Compressed air pushes the piston of a 310 ml glue cartridge, and this plug closes the cartridge's open end. Heights are from the cartridge's rim.

The cartridge is plastic, 47 bore and 49.5 outside. Under pressure its wall can swell 0.25 mm a side before the holder backs it. A new cartridge's piston lies 16 below the rim. A union nut with an M56 x 1 thread holds the plug down. Its 2 mm lip has a 47 mm hole, and the plug goes in through the nut's thread (54.9 clear). The nut is turned by hand at each change; the plug, with its hose, should stay still.

Two M5 fittings with 8 mm hexagons screw in from above, one for air, one a relief valve that opens at 6 bar. Both must be reachable through the nut's hole. Normal pressure is 4 bar. 300 a year.

The plug seals inside the cartridge's mouth, not against the nut, so the nut turns without dragging a seal or the hose. It is turned from 6061 bar and anodised; the two ports are tapped in a jig.

The body is 46.6 in diameter, 0.2 mm a side smaller than the bore, and reaches 8 below the rim, halfway to the piston. A 42.5 x 2.65 O-ring sits in a groove 43 in diameter and 3.2 wide. It is squeezed 24%, and still 15% when the wall has swollen 0.25 mm. A 1 mm chamfer leads the plug in.

A flange, 53 across and 2 thick, lies between rim and nut and passes the nut's thread. At 6 bar the air lifts with 0.6 x π/4 x 47² = 1,040 N, which shears the flange at under 4 MPa.

Above the flange a 2 mm step fills the nut's hole and ends flush with its top, so both fittings seat in the open. The air port is central, the relief port 17 mm off.

The model, in CadQuery:

```python
"""Cap plug. Heights here are from its top face, which lies 4 above the cartridge's rim."""

import cadquery as cq

LEAD_IN = 0.3
RELIEF_AT = (-12, -12)
CAP_LIP = 2
CAP_TOP = 4
CAP_PLUG_D, CAP_PLUG_FLANGE, CAP_PLUG_L, CAP_GROOVE_D, CAP_GROOVE = 46.6, 53, 12, 43, (-9.5, -6.3)  # it seals inside the cartridge's mouth
CAP_PORT_D = 5

out, flange, groove = CAP_PLUG_D / 2, CAP_PLUG_FLANGE / 2, CAP_GROOVE_D / 2
piece = (
    cq.Workplane("XZ")
    .polyline([
        (0, 0),
        (out - LEAD_IN, 0),
        (out, -LEAD_IN),
        (out, -CAP_LIP),
        (flange, -CAP_LIP),
        (flange, -CAP_TOP),
        (out, -CAP_TOP),
        (out, CAP_GROOVE[1]),
        (groove, CAP_GROOVE[1]),
        (groove, CAP_GROOVE[0]),
        (out, CAP_GROOVE[0]),
        (out, 1 - CAP_PLUG_L),
        (out - 1, -CAP_PLUG_L),
        (0, -CAP_PLUG_L),
    ])
    .close()
    .revolve(360, (0, 0, 0), (0, 1, 0))
    .faces(">Z")
    .workplane(origin=(0, 0, 0))
    .pushPoints([(0, 0), RELIEF_AT])
    .hole(CAP_PORT_D)
)

result = piece
```
